- Job: close the open slot between two plates on each flank of a small drone, so that grit and grass stay out.
- Datum: frame centre, x outwards, y along the body.
- The plates are 5 mm apart. The lower one's edge follows a hollow curve of 95 mm radius, 20 mm from the centre line at y = 0.
- A hard block between the plates ends at x = 13; beyond y = ±10 its ears reach x = 18. It has a T slot open to the flank: a head 3 mm deep and 11 mm long, centred at x = 9, and a neck 3 mm wide.
- Arms cross the flank at either end; their edges pass about (20.7, ±20).
- It is dropped in before the lower plate goes on, and carries only scrapes and finger pressure.
- 40,000 a year.

Nothing here carries load, but the strip must fill a gap, shrug off scrapes and stay put without a screw. Injection-moulded TPU does that, and the quantity pays for a mould.

The wall is 2.2 mm thick and 5 mm high, the full gap. Its outer face has the plate's 95 mm radius and lies at x = 21, just outside the plate's edge. It stops at y = ±19, which leaves about 1 mm to the arms.

A T-shaped key on the back drops into the block's slot. Its head is 2.8 x 10.8 mm and its neck 2.8 mm, so there is 0.1 mm of play on every side. The head can't pull out sideways, and the two plates shut it in above and below.

Two grooves, 0.5 mm wide and 0.25 mm deep, run along the outer face. A slide in the mould draws outwards to free them.

The part in build123d (millimetres):

```python
"""Side strip. Closes the gap between the plates from arm to arm; its key lies in the block between them."""

from build123d import *

ARM_T = 5
PLAY = 0.1
WAIST_R = 95
KEY_SLOT_X, KEY_SLOT, KEY_NECK = 9, (3, 11), 3  # a T slot in each side of the block holds a side strip
STRIP_X, STRIP_WALL, STRIP_END = 21, 2.2, 19
GROOVE_W, GROOVE_DEPTH, GROOVE_PITCH = 0.5, 0.25, 1.8


def across_x(half):
    return [*half, *[(x, -y, r) for x, y, r in reversed(half) if y]]


def outline(corners):
    """A face from corners (x, y, radius)."""
    if sum(a[0] * b[1] - b[0] * a[1] for a, b in zip(corners, [*corners[1:], corners[0]])) < 0:
        corners = corners[::-1]
    with BuildSketch() as sketch:
        Polygon(*[corner[:2] for corner in corners], align=None)
        for x, y, radius in corners:
            if radius:
                fillet(sketch.vertices().sort_by_distance((x, y, 0))[0], radius)
    return sketch.sketch


def strip_key(play):
    """The T on the back of a side strip or, with play, its slot in the block."""
    (depth, length), neck = [size / 2 - PLAY + play for size in KEY_SLOT], KEY_NECK / 2 - PLAY + play
    return outline(across_x([(KEY_SLOT_X - depth, length, 1.1 + play), (KEY_SLOT_X + depth, length, 1.1 + play), (KEY_SLOT_X + depth, neck, 0.6 - play), (STRIP_X - 1, neck, 0)]))


with BuildPart() as strip:
    with BuildSketch():
        with Locations((STRIP_X + WAIST_R, 0)):
            Circle(WAIST_R + STRIP_WALL)
            Circle(WAIST_R, mode=Mode.SUBTRACT)
        Rectangle(4 * STRIP_X, 2 * STRIP_END, mode=Mode.INTERSECT)
        add(strip_key(0))
    extrude(amount=ARM_T)
    with Locations(*[(STRIP_X + WAIST_R, 0, (ARM_T + way * GROOVE_PITCH) / 2) for way in (1, -1)]):
        Cylinder(WAIST_R + GROOVE_DEPTH, GROOVE_W, mode=Mode.SUBTRACT)

result = strip.part
```
